Cameras follow an exoskeleton's thigh by reflective balls, and this part holds them in a fixed pattern. At least three are needed, spread as widely as the place allows. The balls are 11 mm, each on a 16 mm base with an M3 stud 2 mm long. The place is the outer face of a plastic cover, flat but for edges rounded to 2.5 mm, with 185 mm free between screws that must stay reachable. Its upper 155 mm is at least 95 mm wide; below that it narrows. Two strips of foam tape, 9 mm wide and 1 mm thick, lie 22 mm apart between centres along the part's middle. A similar part on the shank has three balls in line and a fourth beside the middle one; the cameras must not confuse the two, nor be dazzled. The yearly need is 50.

What counts is that the balls keep their places, so the part is one flat, stiff plate of 1.5 mm aluminium 5052, laser-cut and tapped.

I use four balls, so one may be hidden. Two stand 64 mm apart near the top, one in the middle and one near the foot. The pattern differs from the shank's, and looks different when turned upside down, so the cameras can tell which end is up.

The plate measures 88.9 × 152.4 mm. It just carries the 16 mm bases, with 0.2 mm to spare at the foot, and fits the cover between its screws.

The 1.5 mm thickness gives each M3 stud three turns of thread, enough for so light a ball. The studs stand out 0.5 mm behind, within the tape's 1 mm and clear of both strips. Three further M3 threads and two 5 mm holes are spare. Tumbling leaves the surface matt against glare.

CAD program (build123d, mm):

```python
"""Thigh marker plate."""

import math
from build123d import *

PITCH = {2: 0.4, 3: 0.5, 4: 0.7, 5: 0.8, 6: 1, 8: 1.25}
PLATE_W = 88.9
PLATE_L = 152.4
PLATE_T = 1.5
THIGH_MARKERS, THIGH_PLATE_SCREWS, THIGH_SPARE = [(-32, 66), (32, 66), (0, 0), (0, -68)], [(-32, -57), (32, -57), (0, 68)], [(-32, 0), (32, 0)]


def corner(before, at, after):
    """Start, middle and end of the arc that rounds the corner at (x, y, radius), and the angle that it turns by."""
    p, radius = Vector(at[:2]), at[2] if len(at) > 2 else 0
    a, b = (Vector(before[:2]) - p).normalized(), (Vector(after[:2]) - p).normalized()
    half = math.radians(a.get_angle(b)) / 2
    turn = math.copysign(180 - a.get_angle(b), b.cross(a).Z)
    return p + a * radius / math.tan(half), p + (a + b).normalized() * radius * (1 / math.sin(half) - 1), p + b * radius / math.tan(half), turn


def closed(arcs):
    """The face inside a ring of arcs (start, middle, end) and the lines between them."""
    edges = []
    for (start, middle, end), following in zip(arcs, arcs[1:] + arcs[:1]):
        if (end - start).length > 1e-6:
            edges.append(Edge.make_three_point_arc(start, middle, end))
        if (following[0] - end).length > 1e-6:
            edges.append(Edge.make_line(end, following[0]))
    face = Face(Wire(edges))
    return face if face.normal_at().Z > 0 else -face


def outline(*corners):
    """A polygon through corners (x, y) or (x, y, radius)."""
    return closed([corner(corners[k - 1], c, corners[(k + 1) % len(corners)])[:3] for k, c in enumerate(corners)])


def spun(*profile):
    """A solid of revolution about Z through (radius, z)."""
    return Solid.revolve(Plane.XZ.location * outline(*profile), 360, Axis.Z)


def over(z, points):
    return [Pos(*p[:2], z) for p in points]


def holes(places, d, depth, lead=0, far_lead=0, recess=None, blind_thread=False, blind_ream=False):
    """Holes into the faces at places: with lead-ins, a counterbore (d, depth), or the drill's depth below a thread or a reamed seat."""
    r = d / 2
    mouth = [(recess[0] / 2, 0), (recess[0] / 2, -recess[1]), (r, -recess[1])] if recess else [(r + lead, 0), (r, -lead)] if lead else [(r, 0)]
    foot = [(r, far_lead - depth), (r + far_lead, -depth)] if far_lead else [(r, -depth)]
    if blind_thread:
        foot += [(r - PITCH[d] / 2, -depth), (r - PITCH[d] / 2, -depth - 3 * PITCH[d])]
    if blind_ream:
        foot += [(pilot(d) / 2, -depth), (pilot(d) / 2, -depth - 1)]
    with Locations(*places):
        add(spun((0, 0), *mouth, *foot, (0, foot[-1][1])), mode=Mode.SUBTRACT)


def pilot(d):
    """The drill that goes before a reamer."""
    return round((d - (0.2 if d < 9 else 0.3)) * 20) / 20


tapped = THIGH_MARKERS + THIGH_PLATE_SCREWS
spare = THIGH_SPARE

with BuildPart() as plate:
    with BuildSketch():
        RectangleRounded(PLATE_W, PLATE_L, 1)
    extrude(amount=PLATE_T)
    holes(over(PLATE_T, tapped), 3, PLATE_T)
    holes(over(PLATE_T, spare), 5, PLATE_T)

result = plate.part
```
